The base closes the underside of a 4.2 kg bench heater and carries its fan, mains board and mains entry; we need 300 a year. With x from the centreline, y forward from the heating block's axis and z up from the bench, the upper case has a recess 226 mm wide from y = −47.5 to 157.5, corner radius 3.2, with its shoulder at z = 52 and downward M4 threads at (±70, −37.5) and (±106, 151). Inside go an 80 mm fan at (0, 2) on 71.5 mm centres, a board at (53, 95) on 86 × 60 mm centres and an earth stud at (−80, 72); 8 mm feet go at (±96, −31) and (±96, 102). The front takes a C14 inlet at x = −80 (27.5 × 20 mm, screws 40 apart) and a flatted 12 mm fuse holder at x = −41, both at z = 28. The fan's air must get out, and no die is affordable.

With no die to pay for, this is a laser-cut blank of 1.2 mm steel, folded to a tray 225 mm wide and 44 mm high, with welded corners and powder coat. The floor is masked round the earth stud, so that the earth terminal and its washer bear on bare steel. That width leaves 0.5 mm a side in the recess.

The front wall stands at y = 141. A ledge folds forward from its rim to y = 157, closes the overhang and takes the two front screws. At the rear, two 20 mm lugs fold inward under the other threads. An 8.5 mm hole in the floor below each lug passes a 7.6 mm screw head and the driver.

Air leaves by 13 floor slots, 40 × 2.5 mm, and 39 ledge slots, 8 × 2.5 mm, about 2,000 mm² together. A flat in the fuse holder's hole stops it turning. Reliefs at the corners and beside the lugs keep the folds from tearing.

CAD program (CadQuery, mm):

```python
"""Base."""

import cadquery as cq

UP = (True, True, False)
SIDES = (-1, 1)
CLEAR = {3: 3.4, 4: 4.5}
SHEET_T, SEAM = 1.2, 0.2  # the corner seams are welded and dressed; the weld is not drawn
BASE_W, BASE_REAR, BASE_FRONT, BASE_R = 225, -47, 141, 1.5
BASE_BEND, WRAP, RELIEF = BASE_R + SHEET_T, 8, 0.6  # the end walls wrap round the corners
Z_BASE, Z_RIM = 8, 52
LEDGE_FRONT, LEDGE_ROOT = 157, BASE_W - 2 * (BASE_BEND + SHEET_T)  # the ledge closes the upper case's overhang
REAR_SCREWS, NOSE_SCREWS = [(s * 70, -37.5) for s in SIDES], [(s * 106, 151) for s in SIDES]
LUG_W, LUG_L, ACCESS_D = 20, 16, 8.5  # tabs for the rear screws, reached through the floor
VENT_W, VENT_PITCH = 2.5, 5
FLOOR_VENTS, LEDGE_VENTS = ((-32, 70), 13, 40), ((0, 149.5), 39, 8)  # the fan's outlets: middle, count, length
FEET = [(s * 96, y) for s in SIDES for y in (-31, 102)]
CLINCH_D, PILLAR_D, STUD_D = 5.4, 4.2, 4  # shanks of the self-clinching nuts, pillars and stud
BASE_EARTH = (-80, 72)
TOP_R = 4
FRONT = cq.Plane(origin=(0, BASE_FRONT, 0), xDir=(-1, 0, 0), normal=(0, 1, 0))
INLET_AT, INLET_CUT, INLET_PITCH = (80, 28), (27.5, 20, 2), 40  # IEC 60320 C14, screw flange
INLET_SCREWS = [(INLET_AT[0] + s * INLET_PITCH / 2, INLET_AT[1]) for s in SIDES]
FUSE_AT = (41, INLET_AT[1])
FUSE_D = 12
FUSE_FLAT = 5.5
FUSE_PLAY = 0.1
FAN_AT = (0, 2)
FAN_PITCH = 71.5
FAN_BORE = 76
FAN_SCREWS = [(FAN_AT[0] + s * FAN_PITCH / 2, FAN_AT[1] + t * FAN_PITCH / 2) for s in SIDES for t in SIDES]
POWER_AT = (53, 95)
POWER_HOLES = [(s * 43, t * 30) for s in SIDES for t in SIDES]
POWER_SCREWS = [(POWER_AT[0] + x, POWER_AT[1] + y) for x, y in POWER_HOLES]


def tub(inset):
    """The base's outside, or with an inset its room."""
    return (
        cq.Workplane("XY", origin=(0, (BASE_REAR + BASE_FRONT) / 2, Z_BASE + inset))
        .box(BASE_W - 2 * inset, BASE_FRONT - BASE_REAR - 2 * inset, Z_RIM - Z_BASE - inset, centered=UP)
        .edges("|Z or <Z")
        .fillet(BASE_BEND - inset)
    )


def vents(middle, count, length, z):
    return (
        cq.Workplane("XY", origin=(*middle, z))
        .rarray(VENT_PITCH, 1, count, 1)
        .slot2D(length, VENT_W, 90)
        .extrude(SHEET_T)
    )


def floor_holes():
    holes = cq.Workplane("XY", origin=(0, 0, Z_BASE))
    for points, d in (([FAN_AT], FAN_BORE), (FAN_SCREWS, CLEAR[3]), (FEET, CLINCH_D), (POWER_SCREWS, PILLAR_D), ([BASE_EARTH], STUD_D), (REAR_SCREWS, ACCESS_D)):
        holes = holes.pushPoints(points).circle(d / 2)
    return holes.extrude(SHEET_T)


def front_holes():
    x, z = FUSE_AT
    r, flat = FUSE_D / 2 + FUSE_PLAY, FUSE_FLAT + FUSE_PLAY
    half = (r**2 - flat**2) ** 0.5
    fuse = (
        cq.Workplane(FRONT)
        .moveTo(x - half, z - flat)
        .threePointArc((x, z + r), (x + half, z - flat))
        .close()
        .extrude(-SHEET_T)
    )
    width, height, corner = INLET_CUT
    inlet = (
        cq.Workplane(FRONT)
        .pushPoints([INLET_AT])
        .rect(width, height)
        .extrude(-SHEET_T)
        .edges("|Y")
        .fillet(corner)
    )
    screws = cq.Workplane(FRONT).pushPoints(INLET_SCREWS).circle(CLEAR[3] / 2).extrude(-SHEET_T)
    return fuse, inlet, screws


LIPS = [(0, BASE_FRONT + BASE_R, LEDGE_ROOT, BASE_W, LEDGE_FRONT - BASE_FRONT - BASE_R),
        *[(x, BASE_REAR + BASE_BEND, LUG_W, LUG_W, LUG_L - BASE_BEND) for x, _ in REAR_SCREWS]]


def lip(x, y, width, length):
    return (
        cq.Workplane("XY", origin=(x, y, Z_RIM - SHEET_T))
        .box(width, length, SHEET_T, centered=(True, False, False))
        .edges("|Z and >Y")
        .fillet(TOP_R)
    )


base = tub(0).cut(tub(SHEET_T))

# corner reliefs and seams
for y, way in ((BASE_REAR, 1), (BASE_FRONT, -1)):
    corners = [(s * BASE_W / 2, 0) for s in SIDES]
    relief = (
        cq.Workplane("XY", origin=(0, y, Z_BASE))
        .pushPoints(corners)
        .box(2 * BASE_BEND, 2 * BASE_BEND, BASE_BEND, centered=UP)
    )
    level_seam = (
        cq.Workplane("XY", origin=(0, y, Z_BASE + BASE_BEND))
        .pushPoints(corners)
        .box(2 * BASE_BEND, 2 * WRAP, SEAM, centered=UP)
    )
    upright_seam = (
        cq.Workplane("XY", origin=(0, y + way * (WRAP + SEAM / 2), Z_BASE + BASE_BEND))
        .pushPoints(corners)
        .box(2 * BASE_BEND, SEAM, Z_RIM, centered=UP)
    )
    base = base.cut(relief).cut(level_seam).cut(upright_seam)

for x, y, root, width, length in LIPS:
    gap = (
        cq.Workplane("XY", origin=(x, y, Z_RIM - BASE_BEND))
        .box(root, 3 * BASE_BEND, BASE_BEND, centered=UP)
    )
    reliefs = (
        cq.Workplane("XY", origin=(x, y, Z_RIM - BASE_BEND - RELIEF))
        .pushPoints([(s * (root + SHEET_T) / 2, 0) for s in SIDES])
        .box(SHEET_T, 3 * BASE_BEND, BASE_BEND + RELIEF, centered=UP)
    )
    bend = (
        cq.Workplane("XY", origin=(x, y, Z_RIM - BASE_BEND))
        .moveTo(0, -BASE_R - SHEET_T / 2)
        .rect(root, SHEET_T)
        .revolve(90, (0, 0, 0), (-1, 0, 0))
    )
    base = base.cut(gap).cut(reliefs).union(bend).union(lip(x, y, width, length))

lip_screws = (
    cq.Workplane("XY", origin=(0, 0, Z_RIM - SHEET_T))
    .pushPoints(REAR_SCREWS + NOSE_SCREWS)
    .circle(CLEAR[4] / 2)
    .extrude(SHEET_T)
)
base = base.cut(vents(*LEDGE_VENTS, Z_RIM - SHEET_T)).cut(lip_screws)
base = base.cut(vents(*FLOOR_VENTS, Z_BASE)).cut(floor_holes())
for hole in front_holes():
    base = base.cut(hole)

result = base
```
